In a robotic mower, a rubber bellows seals the opening round the moving cutter motor. Its upper flange must be pressed onto a round collar so that no water passes. Design the piece that presses it. Heights are from the tops of the screw bosses, radii from the opening's axis.

- Eight bosses for 2.9 mm thread-forming screws, at radius 62 mm and at ±28°, ±68°, ±112° and ±152°.
- The collar's face lies 1.2 mm below the datum, from radius 54.2 to 56.5 mm.
- The flange is 1.5 mm thick when free and reaches radius 58 mm. Pressed to 1.2 mm, it pushes back with about 1 N per millimetre of its circumference.
- The folds of the bellows move inside radius 51.7 mm.
- At its lowest setting the cutter's arm passes 6.8 mm above the datum.
- Damp, with mown grass below; 60,000 a year.

Pressing evenly between screws is the difficulty here, because the widest gap is 56°, or 58 mm. The ring is therefore an angle section in glass-filled nylon, injection moulded.

The foot is 6.5 mm wide and 3 mm thick, from radius 52 to 58.5 mm, and covers the whole collar. An upstand at the bore brings the height to 6 mm, 0.8 mm under the arm. It raises the section's stiffness about fivefold, from 15 to 76 mm⁴.

With 1 N/mm and a modulus of 6,000 MPa, a flat ring would bow by about 0.3 mm between the widest screws. That is all of the flange's squeeze. The angle section bows by less than 0.1 mm.

Eight ears with 3.3 mm holes rest on the bosses, so the bosses set the squeeze at 0.3 mm however hard the screws are driven.

The model, in FreeCAD:

```python
"""Boot clamp. A ring of angle section, stiff enough to press the boot's flange between its screws."""

import math
import FreeCAD as App
import Part
from FreeCAD import Vector

DRAFT = 1.0
CLEAR_29 = 3.3
COLLAR_R = 54
CLAMP_SCREW_R = 62
CLAMP_ANGLES = (28, 68, 112, 152)

ORIGIN = Vector(0, 0, 0)
UP = Vector(0, 0, 1)


def slope(degrees):
    return math.tan(math.radians(degrees))


def oblong(width, length, radius, x=0, y=0, z=0, inset=0):
    """A level rectangular wire with rounded corners, drawn in by inset."""
    arcs = []
    for a, b, start in ((1, -1, -90), (1, 1, 0), (-1, 1, 90), (-1, -1, 180)):
        centre = Vector(x + a * (width / 2 - radius), y + b * (length / 2 - radius), z)
        angles = [math.radians(start + turn) for turn in (0, 45, 90)]
        arcs.append([centre + Vector(math.cos(t), math.sin(t), 0) * (radius - inset) for t in angles])
    edges = []
    for k, arc in enumerate(arcs):
        edges.append(Part.LineSegment(arcs[k - 1][2], arc[0]).toShape())
        edges.append(Part.Arc(*arc).toShape())
    return Part.Wire(edges)


def turned(profile):
    """A solid of revolution about the upright axis, from its (radius, z) profile."""
    points = [Vector(r, 0, z) for r, z in profile]
    return Part.Face(Part.makePolygon(points + points[:1])).revolve(ORIGIN, UP, 360)


bore = COLLAR_R - 2
ring = turned([(bore, 0), (bore + 6.5, 0), (bore + 6.45, 3), (bore + 3.1, 3), (bore + 3, 6), (bore + 0.1, 6)])
# The seam of the ring's outer face goes inside a lug
ring = ring.rotated(ORIGIN, UP, CLAMP_ANGLES[0])

lug = Part.makeLoft([
    oblong(10.5, 8.4, 4.1, CLAMP_SCREW_R - 1.05, 0, 0),
    oblong(10.5, 8.4, 4.1, CLAMP_SCREW_R - 1.05, 0, 3, 3 * slope(DRAFT)),
], True, True)
hole = Part.makeCylinder(CLEAR_29 / 2, 5, Vector(CLAMP_SCREW_R, 0, -1))

angles = [side * angle for angle in CLAMP_ANGLES for side in (1, -1)]
ring = ring.fuse([lug.rotated(ORIGIN, UP, angle) for angle in angles])
ring = ring.cut([hole.rotated(ORIGIN, UP, angle) for angle in angles])

result = ring.removeSplitter()
Part.show(result)
```
